Design the nut at the tail of a spindle's drawbar. Disc springs push on it to clamp the tool; a push rod moves it forward to release.

- Datum: the front face, on which the springs bear (18 mm outside, 9.2 mm bore).
- Drawbar: M8 x 1, entering 14 mm. A check valve, M8 x 1 and 7 mm long, screws in behind it; cleaning air flows through both.
- Shaft bore round the nut: 18.5 mm, ending at 18 mm.
- Push rod: flat nose, 11.2 mm contact diameter with a 7 mm hollow, waiting at 35 mm. Push up to 5.1 kN.
- A fixed inductive sensor, range 0 to 2 mm, faces the nut at 24.5 mm, 9.7 mm from the axis. It must tell three places apart: empty (as given), clamped (1.8 mm forward) and released (6.5 mm forward).
- The nut must be held from behind while the bar is tightened.
- 300 a year; 25,000 rpm.

The nut is also the sensor's target, and that shapes its rear half. From 22 mm to its end at 34 mm it tapers from 18.45 to 14.5 mm. As it moves forward the gap grows from 0.9 mm empty to 1.2 clamped and 2.0 released, all in the sensor's range.

The front 22 mm is a plain 18.45 mm cylinder, which guides the nut in the shaft with 0.05 mm play. Its front chamfer is only 0.1 mm, which leaves a flat 18.25 mm across, because the last disc spring bears with its 18 mm outer edge. A chamfer of 0.4 mm would leave 17.65 mm, so the disc would overhang by almost 0.2 mm all round and ride on the chamfer's corner.

The M8 x 1 thread runs 23 mm deep, for the 14 mm of bar and the 7 mm valve. A 6 mm hexagon socket in the rear face takes the holding key and is also the air's way in.

The rod presses on about 60 mm², so 5.1 kN makes 85 MPa at worst, and the two faces meet at every tool change. The nut is turned from 16MnCr5, case-hardened against that wear, and ground.

The model, in CadQuery:

```python
"""Drawbar nut."""

import math

import cadquery as cq

EDGE = 0.1  # front chamfer, small so that the last disc spring's outer edge bears on the flat
SLIP = 0.05  # play of spigots and guides

BAR_THREAD_D, BAR_THREAD_PITCH = 8, 1
KEY, KEY_DEPTH = 6, 6  # hexagon sockets by which drawbar nut and push rod are held
SPRING_BORE = 18.5
BAR_NUT_L = 34
BAR_TAIL = 14
VALVE_L = 7
BAR_NUT_D, BAR_NUT_TAPPED = SPRING_BORE - SLIP, BAR_TAIL + VALVE_L + 2
TARGET_D, TARGET_L = 14.5, 12  # the sensor's gap to this taper is 0.9 with no tool, 1.2 clamped and 2 released


def drill(d, depth):
    return cq.Workplane("XY").circle(d / 2).extrude(depth)


nut = (
    cq.Workplane("XZ")
    .polyline(
        [
            (0, 0),
            (BAR_NUT_D / 2 - EDGE, 0),
            (BAR_NUT_D / 2, EDGE),
            (BAR_NUT_D / 2, BAR_NUT_L - TARGET_L),
            (TARGET_D / 2, BAR_NUT_L),
            (0, BAR_NUT_L),
        ]
    )
    .close()
    .revolve(360, (0, 0, 0), (0, 1, 0))
    .cut(drill(KEY, BAR_NUT_L))
    .cut(drill(BAR_THREAD_D, BAR_NUT_TAPPED))
    .cut(drill(BAR_THREAD_D - BAR_THREAD_PITCH, BAR_NUT_TAPPED + 3))
)

socket = (
    cq.Workplane("XY")
    .workplane(offset=BAR_NUT_L)
    .polygon(6, (KEY + SLIP) / math.cos(math.pi / 6))
    .extrude(-KEY_DEPTH)
)

result = nut.cut(socket)
```
